Two copper charging bars at 24 V and 10 A have to be held apart and presented to a dock's sprung fingers. Each bar is 126 × 15 × 1.9 mm with an M4 stud at its middle, pointing to the back; their centre lines are 41 mm apart. The supporting bracket's face lies 11 mm behind the plane on which the bars seat. It has 3.4 mm holes at 56 mm to each side and 10 mm above and below the centre, and a 90 × 58 mm window between them for nuts and lugs. In front, the robot's curved shell comes within 4.5 mm of the seating plane at 66 mm from the middle. A poor contact may run hot. Annual quantity: 1,000.

A hot contact rules out ABS, so this is glass-filled PBT, which insulates and keeps its shape when warm. It comes from a simple two-plate mould, parted at the block's back.

A 3 mm plate of 132 × 62 mm carries the bars in pockets 1.5 mm deep. The rims keep them from turning on their single studs, and the bars stand 0.4 mm proud, so the fingers touch copper first. Some 26 mm of plastic separates the poles. The low rims also stay clear of the curved shell.

Four bosses, 8 mm long, make up the distance to the bracket and leave room for nuts and cable lugs behind the plate. Thread-forming screws go into 2.4 mm pilot holes that stop 2.5 mm short of the front, so no screw can reach that face. Draft on the walls and 0.8 mm fillets at the bosses' roots suit the moulding.

The part in CadQuery (millimetres):

```python
"""Contact block. Its back lies on z = 0, and the two bars lie in pockets of its face."""

import cadquery as cq

DRAFT = 1.5
SLOT_ZS = (121, 80, 39)
ROOT_R = 0.8
M4_HOLE = 4.5
PILOT_D, PILOT_DRAFT, BOSS_D = 2.4, 0.7, 6.5  # for 2.9 tapping screws
BAR_L = 126
BAR_W = 15
CONTACT_T = 3
CONTACT_RIM = 1.5
CONTACT_BOSS_H = 8
CONTACT_SCREW_X = 56
CONTACT_SCREW_Z = 10
CONTACT_PITCH = SLOT_ZS[0] - SLOT_ZS[1]


def corners(pitch_x, pitch_y):
    return [(sx * pitch_x / 2, sy * pitch_y / 2) for sx in (-1, 1) for sy in (-1, 1)]


CONTACT_SCREWS = corners(2 * CONTACT_SCREW_X, 2 * CONTACT_SCREW_Z)

length, width = BAR_L + 6, CONTACT_PITCH + BAR_W + 6

plate = cq.Sketch().rect(length, width).vertices().fillet(5)
rims = (
    cq.Sketch()
    .rarray(1, CONTACT_PITCH, 1, 2)
    .rect(length - 1, BAR_W + 5)
    .reset()
    .vertices()
    .fillet(4.5)
)
pockets = (
    cq.Sketch()
    .rarray(1, CONTACT_PITCH, 1, 2)
    .rect(BAR_L + 0.5, BAR_W + 0.5)
    .reset()
    .vertices()
    .fillet(2)
)

back = cq.Workplane("XY")
face = cq.Workplane("XY", origin=(0, 0, CONTACT_T))
boss_ends = cq.Workplane("XY", origin=(0, 0, -CONTACT_BOSS_H))

result = (
    back.placeSketch(plate)
    .extrude(CONTACT_T, taper=DRAFT)
    .union(face.placeSketch(rims).extrude(CONTACT_RIM, taper=DRAFT, combine=False))
    .cut(face.placeSketch(pockets).extrude(CONTACT_RIM, taper=-DRAFT, combine=False))
    .union(
        cq.Workplane("XY")
        .pushPoints(CONTACT_SCREWS)
        .circle(BOSS_D / 2)
        .extrude(-CONTACT_BOSS_H, taper=DRAFT)
    )
    # The edges along which the bosses rise from the back
    .edges(
        cq.selectors.BoxSelector(
            (-CONTACT_SCREW_X - 1, -CONTACT_SCREW_Z - 1, -0.1),
            (CONTACT_SCREW_X + 1, CONTACT_SCREW_Z + 1, 0.1),
        )
    )
    .fillet(ROOT_R)
    .cut(
        boss_ends.pushPoints(CONTACT_SCREWS)
        .circle(PILOT_D / 2)
        .extrude(CONTACT_BOSS_H + 0.5, taper=PILOT_DRAFT, combine=False)
    )
    .copyWorkplane(cq.Workplane("XY", origin=(0, 0, CONTACT_T)))
    .rarray(1, CONTACT_PITCH, 1, 2)
    .hole(M4_HOLE)
)
```
